The filler neck of a grease pump's tank is to be closed by hand, yet air must enter to replace the 13 cc of grease drawn at each stroke. The neck stands 6.5 mm above the lid, with a 35 x 2 mm male thread on its top 5.25 mm and a 1.25 mm radius at its root, and on its top lies a strainer's flange, 32 mm across and 1.2 thick, which the part holds down. The near side of a lever rod is 33 mm in front of the neck's axis; expect greasy fingers, dust, splashes and -10 to 80 °C, and a need of 2,000 a year.

Only hand torque loads this cap, so PP is strong enough, and it resists grease. It is injection moulded on a core that unscrews from the thread.

The skirt is 7 mm deep inside. With the strainer's flange under the cap it ends 6.5 + 1.2 - 7 = 0.7 mm above the lid, and about 5 mm of thread engages, or two and a half turns. A 0.8 mm chamfer in the mouth clears the radius at the neck's root, which would otherwise touch before the flange is held.

An outside diameter of 40 mm puts up to 2.5 mm of wall round the thread and leaves 13 mm for fingers before the lever rod. Twenty-four shallow flutes give greasy fingers a grip.

The cap breathes through a 1.5 mm hole that lets air in at both ends. Even if 13 cc is drawn in one second, the air moves at 13,000 / (2 x 1.77) = 3,700 mm/s, or 3.7 m/s, which causes hardly any vacuum. But through a vent that opens straight up in a flat top, dust and splashes fall into the grease, and a stroke draws in any water that stands there. So the top carries a closed boss, 6 mm across and 8 mm high, and the hole is drilled across it after moulding, 6 mm above the top. The hole's lower edge is then 6 - 0.75 = 5.25 mm up, clear of the 4 mm or so that water can stand on flat PP. The boss is hollow from below, 3 mm wide and 9.5 mm deep from the underside of the top: a core pin of only 1.5 mm would be 9.5 / 1.5 = 6.3 times as long as it is thick, and could bend in the mould.

CAD program (CadQuery, mm):

```python
"""Filler cap. z = 0 is the underside of its top, which lies on the strainer's flange, 7.7 mm above the lid."""

import cadquery as cq

WALL = 2.5
NECK_D = 35
CAP_LEAD = 0.8
CAP_D, CAP_H, CAP_FLUTES = 40, 9.5, 24
BOSS_D, BOSS_H, BOSS_CORE, BOSS_ROOF = 6, 8, 3, 1
VENT_D, VENT_Z = 1.5, 6  # drilled across the boss, so far above the top

cap = (
    cq.Workplane("XY", origin=(0, 0, WALL - CAP_H))
    .circle(CAP_D / 2)
    .extrude(CAP_H, taper=2)
    .edges(">Z")
    .fillet(1.5)
)

flute = cq.Solid.makeCone(0.9, 1.3, CAP_H - 1.5)
flutes = (
    cq.Workplane("XY", origin=(0, 0, WALL - (CAP_H - 1.5)))
    .polarArray(CAP_D / 2 + 0.4, 7.5, 360, CAP_FLUTES)
    .eachpoint(lambda loc: flute.moved(loc), useLocalCoordinates=True)
)
cap = cap.cut(flutes)

bore = cq.Workplane("XY").circle(NECK_D / 2).extrude(-CAP_H).edges(">Z").fillet(0.6)
cap = cap.cut(bore)
cap = cap.faces("<Z").edges(cq.selectors.RadiusNthSelector(0)).chamfer(CAP_LEAD)

boss = (
    cq.Workplane("XY", origin=(0, 0, WALL))
    .circle(BOSS_D / 2)
    .extrude(BOSS_H, taper=2)
    .edges(">Z")
    .fillet(0.5)
)
cap = cap.union(boss)
cap = cap.cut(cq.Workplane("XY").circle(BOSS_CORE / 2).extrude(WALL + BOSS_H - BOSS_ROOF, taper=1))

vent = cq.Workplane("YZ", origin=(0, 0, WALL + VENT_Z)).circle(VENT_D / 2).extrude(BOSS_D / 2, both=True)
cap = cap.cut(vent)  # opens sideways, above standing water

result = cap
```
